A small aluminium spool slides 4 mm back and forth in a honed 10 mm aluminium bore, up to 10 million times. Please design the ring that guides it, one near each end, so that metal never rubs on metal.

The ring sits in a groove with an 8.2 mm root, 1.6 mm wide. The spool beside the groove is 9.7 mm in diameter, and the ring has to get over that to reach its place. It does not seal; an O-ring further in does that. Spool and seals weigh under 10 g, so side load is small. The air is dry, the bore is greased once at assembly, and the temperature runs from -10 to 60 °C. Quantity: 200,000 a year.

Acetal slides well on aluminium with little grease, and at 200,000 a year moulding gives the finished ring in one shot.

Outside diameter is 9.9 mm. That leaves 0.05 mm to the bore on each side, while the spool's land has 0.15 mm, so the ring always touches first. The bore is 8.2 mm, to sit on the groove's root, and the width is 1.5 mm, for 0.1 mm of play in the groove.

A closed ring could not pass the 9.7 mm land, so this one is split, with a 1 mm gap. Opening it from 8.2 to 9.7 mm bends the 0.85 mm wall by about 1.3% if it bends evenly, and it springs back into the groove. The mould's gate lies opposite the split, so that plastic flows round both arms alike.

The part in CadQuery (millimetres):

```python
"""Wear ring."""

import cadquery as cq

WEAR_BORE, WEAR_D, WEAR_W, WEAR_GAP = 8.2, 9.9, 1.5, 1
bore = WEAR_BORE
d = WEAR_D
width = WEAR_W
gap = WEAR_GAP

ring = cq.Workplane("XY").circle(d / 2).circle(bore / 2).extrude(width)
slit = cq.Workplane("XY").box(d, gap, width, centered=(False, True, False))

result = ring.cut(slit)
```
